- Rear closure of a weatherproof camera pod; the camera's carrier hangs from it.
- Datum: centre of the pod tube's end, z up. The tube is 103 mm wide and 110 mm high outside, with 10 mm corners.
- The tube has M4 threads at (±44, ±47.5), 12 mm deep. A rubber gasket of the tube's section lies between, 1.2 mm thick when squeezed.
- Carrier: a solid foot 44 mm wide, from z = −50 to −36, with M4 threads at (±14, −43).
- A 1 kg camera sits 124 mm ahead of the plate, and its aim must hold.
- A 40 × 30 mm drying pad is stuck inside, centred at z = 18.
- IP55, outdoors. Make 400 a year.

Strength is no issue: the camera's moment is 9.81 × 0.124 = 1.2 N m. What counts is that the plate stays flat, both for the gasket and for the camera's aim. I mill it from 6061 plate, 6 mm thick, and powder-coat it.

Over the foot's 44 mm width, 1.2 N m puts only about 5 MPa in 6 mm plate. The same thickness lets an M4 × 16 screw reach 8.8 mm into the tube.

The outline follows the tube, so no ledge holds water, and the outer edge has a 1.5 mm chamfer. The inner face stays plain for gasket, foot and drying pad.

The carrier's two screws pass through the plate inside the gasket. Left dry, their 4.5 mm holes let water creep under the heads and out between plate and foot, and the pod misses IP55. So the foot's face gets a ring of liquid gasket round each hole, where it has 7 − 2.25 = 4.75 mm of land; its threads are blind, so that closes the way in. The screws are tightened while the ring is wet, so that the foot still beds on the plate. Opening the pod leaves this joint alone, but whoever takes the carrier off the plate must clean both faces and lay new rings.

Hanging the carrier here lets camera and back come out together. The price is that the camera's direction depends on how evenly the gasket is squeezed, so the aim must be checked after each opening.

The model, in build123d:

```python
"""Pod back, drawn lying flat: y here is the brief's z, and z points out of the pod from the inner face, which lies 1.2 mm off the tube's end."""

from build123d import *

UP = (0, 0, 1)
DOWN = (0, 0, -1)
CLEAR = {2.5: 2.9, 3: 3.4, 4: 4.5, 5: 5.5, 6: 6.6}


def four(x, y, cx=0, cy=0):
    return [(cx + i * x, cy + j * y) for i in (-1, 1) for j in (-1, 1)]


def level(spots, z):
    return [(x, y, z) for x, y in spots]


POD_W = 103
POD_H = 110
POD_R = 10
POD_PLATE = 6
POD_SCREWS = four(44, 47.5)
WINDOW_Z = -6
WINDOW_T = 3
SLED_Z = -36
SLED_H = 14
SLED_SCREWS = [(s * 14, SLED_Z - SLED_H / 2) for s in (-1, 1)]  # inside the gasket; the foot lies on a ring of liquid gasket round each


def rod(d, length, at, way=UP):
    return Solid.make_cylinder(d / 2, length, Plane(at, z_dir=way))


def drill(d, depth, spots, way=DOWN, point=False):
    for at in spots:
        add(rod(d, depth, at, way), mode=Mode.SUBTRACT)
        if point:
            add(Solid.make_cone(d / 2, 0, 0.3 * d, Plane(Vector(at) + Vector(way) * depth, z_dir=way)), mode=Mode.SUBTRACT)


def slab(sketch, z0, z1, mode=Mode.ADD, plane=Plane.XY):
    extrude(plane.offset(z0) * sketch, z1 - z0, dir=plane.z_dir, mode=mode)


def oblong(w, h, r=0.0, x=0.0, y=0.0):
    with BuildSketch() as s, Locations((x, y)):
        RectangleRounded(w, h, r) if r else Rectangle(w, h)
    return s.sketch


def pod_plate(window, *holes):
    with BuildPart() as p:
        slab(oblong(POD_W, POD_H, POD_R), 0, POD_PLATE)
        chamfer(p.edges().group_by(Axis.Z)[-1], 1.5)
        if window:
            drill(window + 0.3, WINDOW_T, [(0, WINDOW_Z, POD_PLATE)])
            drill(window - 6, POD_PLATE, [(0, WINDOW_Z, POD_PLATE)])
        for d, spots in ((CLEAR[4], POD_SCREWS), *holes):
            drill(d, POD_PLATE, level(spots, POD_PLATE))
    return p.part


result = pod_plate(0, (CLEAR[4], SLED_SCREWS))
```
